At the top of a pallet stacker's sensor post, this part closes the tube and carries the navigation head, 120 times a year. The post is a 140 mm square steel tube with a 4 mm wall; its centre is the datum. Two tabs welded under this part go down inside the tube's side walls and are screwed there.

The head weighs about 5 kg, with its centre of mass some 125 mm forward. Its base plate lies on top, ends 44 mm forward of the centre, and is held by four M6 screws at 76 mm to each side, 56 and 86 mm forward. Their heads, 10 mm across, must be reached from below with the post standing. Two leads with M12 plugs pass down into the tube.

The head's screws lie 76 mm from the centre and the tube's side is at 70 mm, so a 10 mm screw head clears the tube by 1 mm. The cap therefore has to overhang the post. At 200 mm square it stands out 30 mm all round and leaves 24 mm of plate beside the screws.

It is 6 mm S235. The head's weight bends it over the post's front edge with about 50 N × 55 mm, only a few MPa. The thickness is for stiffness, since a head that nods would blur the navigation.

An 18 mm hole behind the head's base plate lets an M12 plug through and then takes a split grommet. Outline and holes are laser-cut, and the cap is painted after its tabs are welded on.

CAD program (build123d, mm):

```python
"""Post cap. The post's centre is at x = 0, y = 174; forward is -y, and the underside is z = 0."""

from build123d import *

CLEAR = {3: 3.4, 4: 4.5, 5: 5.5, 6: 6.6, 8: 9, 10: 11, 12: 13.5}
POST_Y = 174
CAP_T = 6
CAP_W = 200
GUARD_SCREW_X = 76
GUARD_SCREW_YS = (35, 88, 118)
LIDAR_WAY = (40, 165)
WAY_D = 18  # lets an M12 plug through
SIDES = (-1, 1)
ON_FLOOR = (Align.CENTER, Align.CENTER, Align.MIN)
CUT = Mode.SUBTRACT


def block(xs, ys, zs, mode=Mode.ADD, r=0):
    """A box between limits, its upright edges rounded by r."""
    with BuildSketch(Plane.XY.offset(min(zs))) as plan:
        rect(xs, ys, r)
    extrude(plan.sketch, abs(zs[1] - zs[0]), mode=mode)


def rect(xs, ys, r=0, mode=Mode.ADD):
    with Locations((sum(xs) / 2, sum(ys) / 2)):
        size = abs(xs[1] - xs[0]), abs(ys[1] - ys[0])
        RectangleRounded(*size, r, mode=mode) if r else Rectangle(*size, mode=mode)


def rod(d, zs, at=((0, 0),), on=Location(), mode=Mode.ADD):
    """Cylinders along z between two heights."""
    with Locations(*[on * Pos(*p, min(zs)) for p in at]):
        Cylinder(d / 2, abs(zs[1] - zs[0]), align=ON_FLOOR, mode=mode)


def holes(d, at, zs=(-50, 50), on=Location()):
    rod(d, zs, at, on, CUT)


def span(half, centre=0):
    return centre - half, centre + half


GUARD_SCREWS = [(s * GUARD_SCREW_X, y) for y in GUARD_SCREW_YS for s in SIDES]

with BuildPart() as part:
    block(span(CAP_W / 2), span(CAP_W / 2, POST_Y), (0, CAP_T), r=5)
    holes(WAY_D, [LIDAR_WAY])
    holes(CLEAR[6], GUARD_SCREWS[2:])

result = part.part
```
